The steered rear wheel of a 12 kg robotic mower sits in a steel fork. This part joins the fork to the steering gear above. Heights are from the lawn.

- Fork top: a 3 mm plate, z 104 to 107, with a 14.1 mm hole.
- Lip seal for an 18 mm shaft, z 117 to 122.
- Two polymer bushes, bore 15.06 mm, z 128 to 137 and 162 to 171. They turn with this part. The lower one's flange, at z 128, carries the weight.
- When the tail is lifted, the part must slide down 4 mm, still sealed.
- The gear's keyed bore spans z 178 to 192; peak torque 4 N·m. The gear must not ride up.
- The wheel motor's lead, with a round 9 mm plug, passes up the middle. A ribbed rubber seal round the lead, made for a 10 mm bore, is then pushed in from below and closes the passage at z 112 to 120.
- Side knock: 120 N at the lawn.
- Wet, gritty; 30,000 a year.

A 9 mm plug must pass, so the stem is hollow with a 10 mm bore, turned from thick-walled tube. S235 welds readily to the fork.

From the bottom up:
- A Ø14 spigot fits the fork's plate and is welded there.
- A Ø18 land runs up to z 126.5. After a 4 mm drop the seal still runs on it.
- A shoulder at z 128 rests on the lower bush and carries the weight.
- The shank, Ø14.96, has about 0.1 mm in the bushes, so it falls by its own weight.
- A flat, 13.5 mm across, drives the gear, and a clip in a Ø12 groove keeps the gear down.

The knock stresses the spigot most, at the fork's top: 120 N × 107 mm = 12.8 N·m on 199 mm³ is 64 MPa, well under the steel's 235. Flat and groove leave only 1 mm of wall, but they lie above the bearings, where the knock doesn't bend them. Nickel, 10 µm, goes on after welding, so the joint is covered too.

CAD program (FreeCAD, mm):

```python
"""Stem. Hollow, for the hub motor's lead and its round plug.."""

import FreeCAD as App
import Part
from FreeCAD import Vector

FORK_T = 3
FORK_Z = 104
STEM_D, STEM_FLAT, STEM_TOP = 15, 13.5, 196
DROP = 4  # when the tail is lifted, the stem slides down this far in the polymer bushes of its bearings
STEER_FOOT = 128
PLATFORM_Z = (168, 171)
GEAR_Z = (184, 192)
STEM_SPIGOT, STEM_BORE, STEM_FLAT_Z, STEM_PLAY = 14, 10, PLATFORM_Z[1] + DROP + 3, 0.04


def turned(*profile):
    """A profile of (radius, z) revolved about an upright axis."""
    points = [Vector(r, 0, z) for r, z in profile]
    face = Part.Face(Part.makePolygon(points + points[:1]))
    return face.revolve(Vector(0, 0, 0), Vector(0, 0, 1), 360)


def stem_profile():
    """From the spigot in the fork to the top: seal land, the shank that slides in the bushes, the groove for the clip."""
    top, groove, shank = FORK_Z + FORK_T, GEAR_Z[1] + 0.1, (STEM_D - STEM_PLAY) / 2
    return [
        (STEM_SPIGOT / 2, FORK_Z), (STEM_SPIGOT / 2, top), (9, top), (9, STEER_FOOT - 1.5), (8.6, STEER_FOOT), (shank, STEER_FOOT),
        (shank, groove), (6, groove), (6, groove + 1.35), (shank, groove + 1.35), (shank, STEM_TOP - 0.7), (shank - 0.7, STEM_TOP),
    ]


stem = turned((STEM_BORE / 2, FORK_Z), *stem_profile(), (STEM_BORE / 2, STEM_TOP))
flat_y = STEM_FLAT - STEM_D / 2
flat = Part.makeBox(20, 10 - flat_y, STEM_TOP + 1 - STEM_FLAT_Z, Vector(-10, flat_y, STEM_FLAT_Z))
stem = stem.cut(flat).removeSplitter()

result = stem
Part.show(result)
```
